The left flank of the drone's nose is open and needs a cover. Behind it sit a video transmitter, which gives off up to 10 W, and the pilot camera's cage.

Datum: x to the left from the centre line, y forward from the craft's middle, z up from the lower plate's top face.
- Lower plate edge at x 17.5. Screws can come up through it at (13, 80.5) and (13, 131.5).
- Middle plate, z 8 to 11.5, ends at y 84. Upper plate underside at z 36.5.
- Transmitter: x up to 15.25, y 89.8 to 122.3, z 0 to 14.5. Its side needs moving air.
- Cage plate: outer face at x 15.5, with an M2 thread at y 143, z 27.

It carries no load but takes knocks in landing. 200 a year.

This is a light cover with screw blocks, a window and a raised panel, wanted 200 times a year. Printing it in nylon powder avoids a mould, and PA12 takes knocks without cracking.

The wall is 2 mm thick and fills x 15.5 to 17.5, so it lies against the cage plate and ends flush with the lower plate. A window from y 89 to 123, 15.5 mm high, leaves the transmitter's flank bare to the airstream. Behind y 84.3 only a tongue 7.8 mm high continues, which slips under the middle plate.

Two blocks inside the foot have 1.7 mm pilot holes for thread-forming screws from below. A 2.4 mm hole near the front takes the screw into the cage, so the tall front end can't flap. The bevelled panel low at the front adds 1.6 mm where the nose is likeliest to be struck. The shallow recesses are styling.

The model, in CadQuery:

```python
"""Left nose shell. Here x points to the craft's right, so the finished shell lies at negative x; y and z are the brief's."""

import cadquery as cq

PLATE_T = 3.5
ROOT_T = 8
BOTTOM_Z, BAY_H = 21, 25
ROOT_Z = BOTTOM_Z + PLATE_T
MIDDLE_Z = ROOT_Z + ROOT_T
BAY_Z = MIDDLE_Z + PLATE_T
TOP_Z = BAY_Z + BAY_H
BAY_X = 46.5
TAIL_X = 29.5
NOSE_X = 17.5
CLEAR = {2: 2.4, 2.2: 2.4, 2.5: 2.8, 3: 3.3, 4: 4.3}  # clearance holes by thread
PILOT = 1.7  # for 2.2 thread-forming screws
SHELL = [(NOSE_X, 84), (29, 87), (36, 85), (BAY_X, 58), (BAY_X, -62), (TAIL_X, -78), (TAIL_X, -160), (NOSE_X, -172)]
SHELL_WALL = 2
PANEL_DEEP = 0.6
NOSE_SCREWS, NOSE_SIDE_SCREW = [(13, 131.5), (13, 80.5)], (143, 51.5)
WHIP_FRONT = (106, 15)


def make_right_nose_shell():
    high, rear, video = TOP_Z - ROOT_Z, SHELL[0][1] + 0.3, WHIP_FRONT[0]
    inner = NOSE_X - SHELL_WALL
    wall = (
        cq.Workplane("YZ")
        .workplane(offset=inner)
        .polyline([(77, 0), (video - 17, 0), (video - 17, 15.5), (video + 17, 15.5), (video + 17, 0), (146, 0), (150, 6), (150, 20), (146, 23), (146, high), (rear, high), (rear, ROOT_T - 0.2), (77, ROOT_T - 0.2)])
        .close()
        .extrude(SHELL_WALL)
    )
    blister = (
        cq.Workplane("YZ")
        .workplane(offset=NOSE_X)
        .polyline([(128, 5), (133, 1), (142, 1), (148, 8), (148, 17), (140, 20), (128, 14)])
        .close()
        .extrude(1.6, taper=30)
    )
    panels = (
        cq.Workplane("YZ")
        .workplane(offset=NOSE_X)
        .polyline([(96, 19), (116, 19), (111, 25), (101, 25)])
        .close()
        .polyline([(92, high), (97, 29), (124, 29), (129, high)])
        .close()
        .extrude(-PANEL_DEEP)
    )
    blocks = cq.Workplane("XY").pushPoints(NOSE_SCREWS).rect(5.5, 7).extrude(ROOT_T - 0.2)
    pilots = cq.Workplane("XY").pushPoints(NOSE_SCREWS).circle(PILOT / 2).extrude(ROOT_T)
    side_hole = (
        cq.Workplane("YZ")
        .workplane(offset=inner)
        .center(NOSE_SIDE_SCREW[0], NOSE_SIDE_SCREW[1] - ROOT_Z)
        .circle(CLEAR[2] / 2)
        .extrude(SHELL_WALL)
    )
    return wall.union(blister).cut(panels).union(blocks).cut(pilots).cut(side_hole)


part = make_right_nose_shell()

result = part.mirror("YZ")
```
